A 32.0 to 32.1 mm wand with an 8 mm hole, 10 mm from its end, plugs into this part of a vacuum nozzle, which turns a twist of the wand into steering. From the socket's mouth its axis runs in 99 mm, then turns 33° into a polypropylene spigot, to be joined for good and airtight; the spigot's last 14.3 mm, 32.6 mm across with a groove, ends 2.5 mm short of the corner. On the inside of the bend a latch rocks on a 2 mm pin 21.7 mm off the axis and 34.5 mm in, over a 5 mm spring 22 mm in, under a cover to be fixed on. Opposite, it hangs in a T-slot: throat 4, lips 5 thick, space behind 14 × 4 mm. Loads are 3 N m and a 100 N pull; 300,000 a year.

Polypropylene moulded over the polypropylene spigot makes the permanent, airtight joint and lets a cover of the same plastic be welded on. The mould parts in the plane of the bend.

The tube is 37.2 mm across. The wand's 3 N m presses on the two ends of the socket with about 3000 / 55 = 55 N, which a first sample must prove at the mouth, where the wall is about 2 mm. The socket is 55 mm deep and 32.2 mm at its shoulder. It opens outward for draft, so six ribs at 32.3 mm steady the wand near the mouth.

A window lets the latch reach the wand's hole, 45 mm in. The flat land round it gives the latch's lever a face to close on, two lugs hold the pin, and a peg centres the spring.

The parking hook is a flange 13 mm wide and 2.8 mm thick, 7.2 mm off the tube on a 2.4 mm web. Its front end is rounded and its grooves are open there, to find the slot.

The model, in CadQuery:

```python
"""Elbow. Its sizes are measured from the middle of the socket's mouth: z runs out of it, and x points to the latch.

The last line moves the finished part, so that its origin is the middle of the spigot's end.
"""

import math

import cadquery as cq

DRAFT = 1
PLAY = 0.3
TAPER = 0.011  # of bores and spigots, a side
PIN_PLAY = 0.2  # of the pins in their holes
COLLAR_END = 82
SLEEVE_START = 50
ELBOW_D, BEND_Z, BEND, BEND_R, ELBOW_L = 37.2, 99, 33, 30, 99
COLLAR = cq.Location((0, 0, -ELBOW_L)) * cq.Location((0, 0, 0), (0, 1, 0), -BEND) * cq.Location((0, 0, -BEND_Z))  # the frame along the spigot, seen from the mouth; its z runs toward the corner
SOCKET_D, SOCKET_DEPTH, SOCKET_TAPER = 32.2, 55, 0.0095  # the 32 mm vacuum wand slides in to the shoulder
GUIDE_D, GUIDE_W, GUIDES = 32.3, 2.4, 6  # ribs that steady the wand at the mouth
SPIGOT_D = 33
SPIGOT_Z = (44.5, BEND_Z - 2.5)
LAP_D = 32.6
BEND_BORE = 30
SPIGOT_END = COLLAR * cq.Location((0, 0, SPIGOT_Z[1]))
ELBOW_ORIGIN = SPIGOT_END.toTuple()[0]  # the middle of the spigot's end, toward which the elbow shrinks
RING_BORE = 31.4
RING_T = 3
RING_Z = 46.8
HOOK_X, HOOK_W, HOOK_WEB, HOOK_Z = -28.6, 13, 2.4, (-72.5, 3)
HOOK_NOSE = (-68, -56)  # tip and shoulder of the flange's rounded nose
LATCH_PIVOT = (21.7, -34.5)
LATCH_PIN = (2, 16)
LATCH_W = 11.4
LUG_R, LUG_Y, LAND_X, LAND_Z, WINDOW_D = 3.2, (5.9, 8.1), 18.8, (-51.5, -38.5), 8.6  # the lever lies on the land and shuts the window
WAND_HOLE_Z = 10 - SOCKET_DEPTH  # a round 8 mm hole, 10 from the wand's end
LATCH_SEAT = (LAND_X, -22)
LATCH_SPRING_D = 5


def post(d, height, start, direction, slope=TAPER):
    """A round post or bore, d across at its start, that narrows along the direction."""
    return cq.Workplane(obj=cq.Solid.makeCone(d / 2, d / 2 - slope * height, height, cq.Vector(*start), cq.Vector(*direction)))


def window():
    return post(WINDOW_D, LAND_X + 1 - 14, (LAND_X + 1, 0, WAND_HOLE_Z - 0.2), (-1, 0, 0))


def between_lugs():
    low, high = LAND_Z[0] - 1, LATCH_SEAT[1] + 5
    return (
        cq.Workplane("YZ", origin=(15, 0, (low + high) / 2))
        .rect(2 * LUG_Y[0] - 0.2, high - low)
        .extrude(55, taper=-0.6)
    )


def elbow_bore():
    """The socket with its guide ribs and lead-in, and the bore that ends in a ball on the spigot."""
    guides = (
        cq.Workplane("XY", origin=(0, 0, -SOCKET_DEPTH))
        .polarArray((GUIDE_D + ELBOW_D) / 4, 180 / GUIDES, 360, GUIDES)
        .rect((ELBOW_D - GUIDE_D) / 2, GUIDE_W)
        .extrude(SOCKET_DEPTH + 1)
    )
    socket = (
        post(SOCKET_D, SOCKET_DEPTH, (0, 0, -SOCKET_DEPTH), (0, 0, 1), -SOCKET_TAPER)
        .cut(guides)
        .union(post(GUIDE_D + 1.4, 2, (0, 0, 0), (0, 0, -1), 0.5))
    )
    r = BEND_BORE / 2
    bend = (
        cq.Workplane("XZ")
        .moveTo(0, -ELBOW_L - r)
        .threePointArc((r * math.sqrt(0.5), -ELBOW_L - r * math.sqrt(0.5)), (r, -ELBOW_L))
        .lineTo(r + SOCKET_TAPER * ELBOW_L, 0)
        .lineTo(0, 0)
        .close()
        .revolve(360, (0, 0), (0, 1))
    )
    beyond = cq.Workplane(cq.Plane(SPIGOT_END)).rect(2 * ELBOW_D, 2 * ELBOW_D).extrude(-ELBOW_D)
    return socket.union(bend.cut(beyond))


def spigot_body():
    """The spigot, filled solid, to be cut from the elbow that is moulded over its last 14.3 mm."""
    r, groove, lap, shoulder = SPIGOT_D / 2, RING_BORE / 2, LAP_D / 2, COLLAR_END + 0.2
    start, end = SPIGOT_Z
    return (
        cq.Workplane("XZ")
        .polyline([
            (0, start), (groove - 0.1, start), (r, start + 1.4), (r, RING_Z), (groove, RING_Z),
            (groove, RING_Z + RING_T + PLAY), (r, RING_Z + RING_T + PLAY),
            (r + TAPER * (shoulder + 1 - SLEEVE_START), shoulder + 1), (lap - 0.4, shoulder + 2),
            (lap - 0.4, shoulder + 6), (lap, shoulder + 6.5), (lap, end), (0, end),
        ])
        .close()
        .revolve(360, (0, 0), (0, 1))
    )


def hook_plan():
    """The flange narrows to the web at its front end, which leads into the cleaner's T-slot."""
    tip, shoulder = HOOK_NOSE
    nose = (
        cq.Workplane("YZ", origin=(-ELBOW_D, 0, 0))
        .moveTo(-HOOK_W / 2, shoulder)
        .ellipseArc(HOOK_W / 2, shoulder - tip, 180, 360)
        .lineTo(HOOK_W / 2, shoulder + ELBOW_L)
        .lineTo(-HOOK_W / 2, shoulder + ELBOW_L)
        .close()
        .extrude(2 * ELBOW_D)
    )
    web = cq.Workplane("YZ", origin=(-ELBOW_D, 0, shoulder)).rect(HOOK_WEB, ELBOW_L).extrude(2 * ELBOW_D)
    return nose.union(web)


x, z = LATCH_PIVOT
tangent = BEND_R * math.tan(math.radians(BEND / 2))
bend_end = (COLLAR * cq.Location((0, 0, BEND_Z - tangent))).toTuple()[0]
collar = (COLLAR * cq.Location((0, 0, COLLAR_END + 0.2))).toTuple()[0]
path = (
    cq.Workplane("XZ")
    .moveTo(0, 0)
    .lineTo(0, tangent - ELBOW_L)
    .tangentArcPoint((bend_end[0], bend_end[2]), relative=False)
    .lineTo(collar[0], collar[2])
)
elbow = cq.Workplane("XY").circle(ELBOW_D / 2).sweep(path).faces(">Z").edges().fillet(0.6)

# lugs for the latch's pin, the land for its lever and the peg for its spring
lug = (
    cq.Sketch()
    .polygon([
        (15, z - LUG_R - 2), (x + LUG_R, z - LUG_R), (x + LUG_R, z + LUG_R), (15, z + LUG_R + 1), (15, z - LUG_R - 2),
    ])
    .vertices(">X")
    .fillet(LUG_R - 0.5)
)
lugs = cq.Workplane("XZ").placeSketch(lug).extrude(LUG_Y[1], taper=DRAFT).mirror("XZ", union=True)
land = (
    cq.Workplane("YZ", origin=(16, 0, sum(LAND_Z) / 2))
    .placeSketch(cq.Sketch().rect(LATCH_W, LAND_Z[1] - LAND_Z[0]).vertices().fillet(1))
    .extrude(LAND_X - 16, taper=DRAFT)
)
elbow = elbow.union(lugs.cut(between_lugs())).union(land)
for d, top in ((LATCH_SPRING_D + 1, LAND_X), (LATCH_SPRING_D - 1.6, LAND_X + 2)):
    elbow = elbow.union(post(d, top - 16, (16, 0, LATCH_SEAT[1]), (1, 0, 0)))

# parking hook: a flange on a web, whose grooves are open at both ends
front, rear = HOOK_Z
flange = (
    cq.Sketch()
    .polygon([
        (HOOK_X, rear), (HOOK_X, front), (-17, front - 2), (-17, front + 1),
        (HOOK_X + 2.8, front + 2.6), (HOOK_X + 2.8, rear), (HOOK_X, rear),
    ])
    .vertices(cq.selectors.NearestToPointSelector((HOOK_X, front, 0)))
    .fillet(7)
    .reset()
    .vertices(cq.selectors.NearestToPointSelector((HOOK_X + 2.8, front + 2.6, 0)))
    .fillet(4.2)
)
hook = (
    cq.Workplane("XZ")
    .placeSketch(flange)
    .extrude(HOOK_W / 2, taper=2)
    .mirror("XZ", union=True)
    .intersect(hook_plan())
)
web = (
    cq.Workplane("XZ", origin=(0, HOOK_WEB / 2, 0))
    .polyline([(HOOK_X + 2, rear - 2), (HOOK_X + 2, front + 4), (HOOK_X + 6, front + 1), (-17, front), (-17, rear - 4)])
    .close()
    .extrude(HOOK_WEB)
)
elbow = elbow.union(hook).union(web)

spigot = cq.Workplane(obj=spigot_body().val().moved(COLLAR))
pin_hole = cq.Workplane("XZ", origin=(x, 15, z)).circle((LATCH_PIN[0] + PIN_PLAY) / 2).extrude(30)
elbow = elbow.cut(elbow_bore()).cut(window()).cut(spigot).cut(pin_hole)

result = elbow.translate(tuple(-c for c in ELBOW_ORIGIN))
```
